A swing clamp on a gluing machine holds plastic mouldings from above. Its arm must stand higher than the air cylinder's rod, and this part carries it there.

Heights are from the rod's end face.
- Below: a 14 mm rod with a cross slot 8 mm wide and 3 mm deep, and an M5 thread on its axis under the slot.
- Above: the arm's underside at 34 mm, with a pocket 8 mm wide, 11 mm long and 3 mm deep. The pocket's long side points along the arm, as does the rod's slot.
- One M5 screw from above holds arm, part and rod together.
- The arm must keep its angle to the rod.
- Load: the rod pulls down with up to 96 N, and the pad meets the work 47 mm from the axis.
- The arm's pad hangs down to within 13 mm of the axis.
- Dry workshop; 480 a year.

The pull bends this part with 96 × 47 = 4.5 N m, and the arm must not turn. I make it from 10 mm bright bar in free-cutting steel, so the outside needs no turning: it is faced, drilled 5.5 mm for the screw, and blackened.

Each end has a tang milled 7.9 mm wide for the 8 mm slots. The tangs lie along the arm, so the full 10 mm depth resists bending. Stress there is about 50 MPa.

The tangs are 3.3 mm long in slots 3 mm deep. Their ends bear on the slots' floors and the shoulders stay 0.3 mm clear, so each joint has one defined seat. Overall length is 34 + 3 + 3 = 40 mm. To keep the seats shut under the bending, the M5 screw needs about 2.5 kN of preload, which it gives easily. Friction then holds the arm within the tangs' 0.1 mm of play.

CAD program (build123d, mm):

```python
"""Clamp post."""

import math
from functools import cache
from build123d import *

SIDES = (-1, 1)
CLAMP_ROD = 96
CLAMP_POST_H = 34
CLAMP_POST_D = 10
TANG_W = 8
TANG_H = 3
TANG_PLAY, TANG_RELIEF = 0.1, 0.3  # the tangs' ends bear on the slots' floors, and the shoulders stand clear


def both(half, middle=0):
    return middle - half, middle + half


CLEARANCE = {2: 2.4, 3: 3.4, 4: 4.5, 5: 5.5, 6: 6.6, 8: 9}
ARM_Z = CLAMP_ROD + CLAMP_POST_H
CUT = Mode.SUBTRACT


def block(xs, ys, zs, mode=Mode.ADD):
    """A box between limits."""
    with Locations(tuple(sum(limits) / 2 for limits in (xs, ys, zs))):
        Box(*(abs(b - a) for a, b in (xs, ys, zs)), mode=mode)


def outline(points):
    """The face inside corners (u, v), or (u, v, radius) where they are rounded."""
    with BuildSketch() as face:
        Polygon(*[p[:2] for p in points], align=None)
        for radius in {p[2] for p in points if len(p) > 2}:
            fillet([v for v in face.vertices() if any(p[2:] == (radius,) and math.dist(p[:2], (v.X, v.Y)) < 1e-4 for p in points)], radius)
    return face.sketch


def oblong(us, vs, radius=0):
    return [(u, v, radius) if radius else (u, v) for u, v in ((us[0], vs[0]), (us[1], vs[0]), (us[1], vs[1]), (us[0], vs[1]))]


def lathe(points, mode=Mode.ADD):
    """Revolves corners (radius, z) about z."""
    revolve(Plane.XZ * outline(points), Axis.Z, mode=mode)


@cache
def make_clamp_post():
    """The arm's screw goes through it into the cylinder's rod. z is from the cylinder's mounting face; the rod's end face is at z = 96."""
    low, high = CLAMP_ROD - TANG_H, ARM_Z + TANG_H
    with BuildPart() as post:
        lathe(oblong((CLEARANCE[5] / 2, CLAMP_POST_D / 2), (low, high)))
        for s in SIDES:
            for zs in ((low, CLAMP_ROD + TANG_RELIEF), (ARM_Z - TANG_RELIEF, high)):
                block((s * (TANG_W - TANG_PLAY) / 2, s * CLAMP_POST_D), both(CLAMP_POST_D), zs, CUT)
    return post.part


result = make_clamp_post()
```
